- Moving half of a drone arm's fold; it joins the outer tube to the hinge and lock.
- Datum: tube axis at the fold's stop face, x outward, z up.
- Tube: carbon, 30 mm outside, 27 mm inside, starting at x = 3, with a 6 mm cross hole at x = 22. A 7 mm cable passes through.
- Hinge: upright 6 mm pin at y = -31. Lug faces at z = ±18.9. Two bushes, 8 mm outside and 10 mm long, have 1 mm flanges.
- Fixed half: a half-round tongue, 36.3 mm inside, covers the +y side to x = 41. Behind the stop face its body reaches y = -22.5, where a 2.5 mm chamfer makes room for a fillet at the hinge boss.
- Lock sleeve: a 4-degree cone, 23 mm radius at x = 13, narrowing outward; then a 39.6 mm bore with a 6 mm pitch thread. A 34 x 3 mm O-ring must drag in it at x = 51.5.
- Load: 120 N upward at x = 373, or 45 N m at the face.
- Outdoors, wet, pesticide. 18,000 a year.

Gluing 18,000 tubes a year would add a step and a joint to inspect. PA6-GF30 is instead injection moulded round the tube. It grips 77 mm of it and fills the cross hole, which locks it lengthways and in rotation.

The barrel is 36 mm across, 3 mm over the tube. Three half rings on the pivot side follow the sleeve's cone and complete the circle opposite the tongue. Behind them come the O-ring groove and a 6 mm pitch thread.

The hinge boss is 35.4 mm tall. With both bush flanges it leaves 0.4 mm of end play between the lugs. It is reamed to 8 mm for the bushes.

Part of the 45 N m goes through the pin, so a web 7.5 mm thick and as tall as the boss joins it to the barrel. Ribs brace it to the first half ring, and 2.5 mm core pins thin its mass. Its worst notch is estimated at 86 MPa against about 110 MPa for moist nylon; a proof load must confirm this. Where the web's front meets the barrel, at x = 8, a 1.1 mm radius fills the corner, because a sharp one would crack glass-filled nylon at a load that no such estimate can cover. As drawn, the radius meets the web's drafted face at a blunt angle, 20 to 30 degrees short of smooth, so the mould maker must blend that edge. The 86 MPa leaves this corner out, so the stress must be worked out again with the radius before the mould is cut.

CAD program (build123d, mm):

```python
"""Outer knuckle."""

import math
from functools import cache
from build123d import *

DRAFT = 0.6  # least draft of mouldings, degrees
ROOT_R = 1.1  # where the ribs meet the web, and the web's front the barrel
RIDGE_BASE, RIDGE_CREST, RIDGE_DEPTH, THREAD_PLAY = 0.52, 0.26, 0.25, 0.3  # moulded threads: three shares of the pitch, and the radial play
ROTOR_R = 700
FOLD_R = 327
TUBE_D, TUBE_BORE = 30, 27
PIVOT_Y = -31
LUG_IN = 18.9
BUSH_D = 8
BUSH_FLANGE = 1
BOSS_D, BOSS_HALF = 15, LUG_IN - BUSH_FLANGE - 0.2
WEB_BACK = 0.5
WEB = 7.5
WEB_R = 6
WEB_RIBS = [(-21, -17), (-13.5, -10.5)]  # the sides of the ribs that brace it against the first half ring, under the sleeve
WEB_CORE_D, WEB_CORE_X, WEB_CORES = 2.5, 4.5, [(-23.5, 0), (-17.5, 0), (-11.5, 13)]  # pins that core it out from both sides: place, floor
TONGUE_D, TONGUE_END, BARREL_D = 46, 41, 36
LOCK_TAPER = 4
SLEEVE_START, SLEEVE_LENGTH, SLEEVE_D = 13, 67, 52
LOCK_PITCH = 6
LOCK_START = 58
LOCK_RIDGES = 3.2
BRAKE_X = 51.5
BRAKE_CORD = 3
BRAKE_SQUEEZE = 0.4
BRAKE_GROOVE = 3.8
OUTER_END = SLEEVE_START + SLEEVE_LENGTH
TUBE_START, TUBE_LENGTH = 3, 330
TUBE_KEY_D, TUBE_KEY_AT = 6, 19  # a cross hole that the knuckle's melt fills
TUBE_END = FOLD_R + TUBE_START + TUBE_LENGTH - ROTOR_R
CLAMP_X = -65
PEG_D = 5


def lean(depth, angle=DRAFT):
    return abs(depth) * math.tan(math.radians(angle))


def corners(x0, x1, y0, y1):
    return [(x0, y0), (x1, y0), (x1, y1), (x0, y1)]


def outline_order(points):
    """The corners, anticlockwise."""
    return points if sum(a[0] * b[1] - a[1] * b[0] for a, b in zip(points, points[1:] + points[:1])) > 0 else points[::-1]


def outline(points, r=0):
    """A sketch from its corners, rounded by r."""
    with BuildSketch(mode=Mode.PRIVATE) as sketch:
        Polygon(*outline_order(points), align=None)
        if r:
            fillet(sketch.vertices(), r)
    return sketch.sketch


def pad(sketch, z0, z1, draft=0, mode=Mode.ADD, on=Plane.XY):
    """Feature: the sketch extruded from z0 to z1 of the plane; it narrows by the draft."""
    solids = [Solid.extrude_taper(f, (0, 0, abs(z1 - z0)), draft) if draft else Solid.extrude(f, (0, 0, abs(z1 - z0))) for f in sketch.faces()]
    solids = [on.location * Pos(0, 0, z0) * (s if z1 > z0 else s.mirror(Plane.XY)) for s in solids]
    return add(solids, mode=mode)


def turned(profile, at=((0, 0),), mode=Mode.ADD, on=Plane.XY, r=0, arc=360):
    """Feature: an (r, z) profile revolved about the plane's normal, at each place."""
    with BuildSketch(Plane.XZ, mode=Mode.PRIVATE) as section:
        add(outline(profile))
        if r:
            fillet([v for v in section.vertices() if v.X > 0.01], r)
    solid = Solid.revolve(section.sketch.face(), arc, Axis.Z)
    return add([on.location * Pos(x, y) * solid for x, y in at], mode=mode)


def post(d, z0, z1, draft=0, at=((0, 0),), mode=Mode.ADD, on=Plane.XY):
    """Feature: round bosses, d across at z0."""
    return turned([(0, z0), (d / 2, z0), (d / 2 - lean(z1 - z0, draft), z1), (0, z1)], at, mode, on)


def bore(d, z0, z1, draft=0, at=((0, 0),), on=Plane.XY):
    """Feature: round holes, d across at z0."""
    return post(d, z0, z1, draft, at, Mode.SUBTRACT, on)


def thread_ridge(root, pitch, z, turns, way=1):
    """A moulded right-hand thread that rises from z on the +x side. It stands out from the radius root, or inward if way is -1."""
    tip, sunk = root + way * RIDGE_DEPTH * pitch, root - way * 0.5
    base, crest = RIDGE_BASE * pitch / 2, RIDGE_CREST * pitch / 2
    with BuildSketch(Plane.XZ, mode=Mode.PRIVATE) as section:
        add(outline([(sunk, z - base), (root, z - base), (tip, z - crest), (tip, z + crest), (root, z + base), (sunk, z + base)]))
    with BuildPart(mode=Mode.PRIVATE) as ridge:
        sweep(section.sketch, Helix(pitch, pitch * turns, root, (0, 0, z), mode=Mode.PRIVATE), is_frenet=True)
    return ridge.part


def nut_bore(d, pitch):
    return d + 2 * (RIDGE_DEPTH * pitch + THREAD_PLAY)


def lock_cone(x):
    """The radius at which the sleeve wedges the tongue and the outer knuckle's half rings together."""
    return TONGUE_D / 2 - (x - SLEEVE_START) * lean(1, LOCK_TAPER)


@cache
def make_outer_knuckle(reamed=True):
    """Moulded round the carbon tube and into its cross hole. Its half rings fill the sleeve opposite the tongue."""
    r, sleeve, half = BARREL_D / 2, nut_bore(BARREL_D, LOCK_PITCH) / 2, BRAKE_GROOVE / 2
    bead = [(sleeve - BRAKE_CORD + BRAKE_SQUEEZE, half), (sleeve - 0.4, half + 0.1), (sleeve - 0.4, half + 1.3), (r, half + 1.7)]  # one side of the brake ring's groove
    rings, front = (SLEEVE_START + 4, (SLEEVE_START + TONGUE_END) / 2 + 1, TONGUE_END - 2.5), WEB_BACK + WEB
    with BuildSketch(mode=Mode.PRIVATE) as hinge:  # the boss with its web
        with Locations((0, PIVOT_Y)):
            Circle(BOSS_D / 2)
        add(outline([(WEB_BACK, PIVOT_Y), (front - 2, PIVOT_Y - 4), (front, PIVOT_Y), (front, -3), (WEB_BACK, -3)]))
        fillet(hinge.vertices().sort_by_distance((0, PIVOT_Y, 0))[:2], WEB_R)
    with BuildSketch(mode=Mode.PRIVATE) as rib_plan:
        add(outline(corners(front - 1, front, PIVOT_Y + 4, -6)))
        add([outline(corners(front, rings[0], *sides)) for sides in WEB_RIBS])
        fillet(rib_plan.vertices().group_by(Axis.X)[1].sort_by(Axis.Y)[1:-1], ROOT_R)
    with BuildPart() as ribs:  # their crests follow the sleeve's cone
        for way in (1, -1):
            pad(rib_plan.sketch, 0, way * BOSS_HALF, DRAFT)
        root = front - lean(TONGUE_D / 2)
        turned([(0, 0), (SLEEVE_D / 2, 0), (SLEEVE_D / 2, root), (lock_cone(root), root), (lock_cone(rings[1]), rings[1]), (0, rings[1])], mode=Mode.INTERSECT, on=Plane.YZ, r=ROOT_R)
    with BuildPart() as cove:  # fills the corner between the web's front and the barrel, and is sunk a little into both
        for way in (1, -1):
            pad(outline(corners(front - 1, front + 2 * ROOT_R, PIVOT_Y + 4, 0)), 0, way * BOSS_HALF, DRAFT)
        turned([(0, 0), (SLEEVE_D / 2, 0), (SLEEVE_D / 2, root), (r - 0.02, root), (r - 0.02, rings[0]), (0, rings[0])], mode=Mode.INTERSECT, on=Plane.YZ, r=ROOT_R)
    with BuildPart() as knuckle:
        turned([(0, 0), (r - 0.5, 0), (r, 0.5), *[(v, BRAKE_X - x) for v, x in reversed(bead)], *[(v, BRAKE_X + x) for v, x in bead], (r, OUTER_END - 0.8), (r - 0.8, OUTER_END), (0, OUTER_END)], on=Plane.YZ)
        for x in rings:
            ring = [(r - 1, x - 2), (lock_cone(x - 1.6), x - 1.6), (lock_cone(x + 1.6), x + 1.6), (r - 1, x + 2)]
            turned(ring, on=Plane((0, 0, 0), x_dir=(0, -math.sin(math.radians(2)), math.cos(math.radians(2))), z_dir=(1, 0, 0)), arc=176)
        for way in (1, -1):
            pad(hinge.sketch, 0, way * BOSS_HALF, DRAFT)
        add(ribs.part)
        add(cove.part)
        add(Plane.YZ.location * thread_ridge(r, LOCK_PITCH, LOCK_START, LOCK_RIDGES))
        add(Pos(TUBE_START, 0) * Plane.YZ.location * make_carbon_tube(), mode=Mode.SUBTRACT)
        bore(TUBE_BORE, 0, OUTER_END, on=Plane.YZ)
        for way in (1, -1):
            bore(BUSH_D - 0.15, way * BOSS_HALF, 0, DRAFT, [(0, PIVOT_Y)])
            for y, floor in WEB_CORES:
                bore(WEB_CORE_D, way * BOSS_HALF, way * floor, DRAFT, [(WEB_CORE_X, y)])
        if reamed:
            bore(BUSH_D, -BOSS_HALF, BOSS_HALF, at=[(0, PIVOT_Y)])
    return knuckle.part


def flat_ring(outer, inner, thickness):
    with BuildPart() as ring:
        with BuildSketch():
            Circle(outer / 2)
            Circle(inner / 2, mode=Mode.SUBTRACT)
        extrude(amount=thickness)
    return ring.part


def make_carbon_tube():
    with BuildPart() as tube:
        add(flat_ring(TUBE_D, TUBE_BORE, TUBE_LENGTH))
        bore(TUBE_KEY_D, -TUBE_D, TUBE_D, at=[(0, TUBE_KEY_AT)], on=Plane.YZ)
        bore(PEG_D + 0.1, -TUBE_D, TUBE_D, at=[(0, TUBE_LENGTH + CLAMP_X - TUBE_END)], on=Plane.XZ)
    return tube.part


result = make_outer_knuckle()
```
